A telescopic column of square aluminium tubes carries a robot arm. At the foot of each moving tube, every face needs a bearing pad that slides up the inside of the next tube.

The gap between the tubes is 4.5 mm nominal at both stages, and a 0.5 mm shim goes behind the pad. The narrower outer tube has inner flats 94 wide. Datum: on the moving tube's face, centred, 8 mm above its end. There the 4 mm wall has two 6 mm holes at x = ±26. The pad should stay within the tube's end and reach no more than 20 mm above the datum. Nothing may stick out inside the tube.

The worst load is 2300 N on one pad, at 40 mm/s, greased, with dust about. It must stay on by itself until the tubes are assembled. 2400 a year.

Acetal slides well on greased aluminium and is tough enough for a thin pad. With 2400 a year of one shape for both stages, a small injection mould pays.

The pad is 89 x 25 mm, which leaves 2.5 mm each side on the 94 mm flat. At 2300 N the sliding face sees about 1 MPa. It is 3.95 mm thick: 4.5 less the shim and 0.05 running clearance.

A solid block would sink as it cools and spoil the sliding face. The back is therefore cored 2 mm deep between ribs, which leaves about 2 mm except round the pegs and along the rim.

Two hollow pegs, 6.08 mm across, press into the 6 mm holes and hold the pad during assembly. They are 3.5 mm long, so after the shim they end 1 mm short of the tube's inner face. The sides have 2 degrees of draft, and the mould parts at the back.

The part in FreeCAD (millimetres):

```python
"""Slider. z = 0 is its back, which the shim holds 0.5 mm off the datum on the tube's face; y points up the tube."""

import math

import FreeCAD as App
import Part
from FreeCAD import Vector

BOTH = (-1, 1)
TIGHT = 0.04  # of a press fit
COLUMN_WALL = 4
OUTER_SIZE = 163
MIDDLE_SIZE = 146
MIDDLE_PAD = 89
SLIDER = (MIDDLE_PAD, 25)
PEG_Y = 26
PEG_Z = 8
PEG_D = 6
SHIM_T = 0.5  # behind each slider, picked from 0.1 to 0.9 to suit the two tubes
GUIDE_GAP = (OUTER_SIZE - MIDDLE_SIZE) / 2 - COLUMN_WALL


def rounded(x, y, z, width, height, radius):
    """Wire of a rounded rectangle centred on (x, y, z)."""
    a = width / 2 - radius
    b = height / 2 - radius
    corners = [(a, b, 0), (-a, b, 90), (-a, -b, 180), (a, -b, 270)]
    arcs = [
        Part.makeCircle(radius, Vector(x + dx, y + dy, z), Vector(0, 0, 1), t, t + 90)
        for dx, dy, t in corners
    ]
    edges = []
    for i, arc in enumerate(arcs):
        start = arc.Vertexes[-1].Point
        end = arcs[(i + 1) % 4].Vertexes[0].Point
        edges += [arc, Part.LineSegment(start, end).toShape()]
    return Part.Wire(edges)


mid_y = SLIDER[1] / 2 - PEG_Z + 1
thickness = GUIDE_GAP - SHIM_T - 0.05
inset = thickness * math.tan(math.radians(2))
pad = Part.makeLoft(
    [
        rounded(0, mid_y, 0, *SLIDER, 3),
        rounded(0, mid_y, thickness, SLIDER[0] - 2 * inset, SLIDER[1] - 2 * inset, 3 - inset),
    ],
    True,
    True,
)

# the back is cored out between ribs
pockets = []
for j in BOTH:
    y = mid_y + j * 11 / 2
    pockets += [rounded(x, y, 0, 11, 9, 1) for x in (-13, 0, 13)]
    pockets += [rounded(i * (SLIDER[0] - 14) / 2, y, 0, 8, 9, 1) for i in BOTH]
pockets += [rounded(PEG_Y * j, 11, 0, 11, 9, 1) for j in BOTH]
pad = pad.cut([Part.Face(wire).extrude(Vector(0, 0, 2)) for wire in pockets])

pegs = []
holes = []
for j in BOTH:
    peg = Part.makeCylinder((PEG_D + 2 * TIGHT) / 2, 3.5, Vector(PEG_Y * j, 0, -3.5))
    tip = [e for e in peg.Edges if abs(e.BoundBox.ZMax + 3.5) < 0.01]
    pegs.append(peg.makeChamfer(0.5, tip))
    holes.append(Part.makeCylinder(3 / 2, 5.5, Vector(PEG_Y * j, 0, -3.5)))
pad = pad.fuse(pegs).removeSplitter().cut(holes)

result = pad
Part.show(result)
```
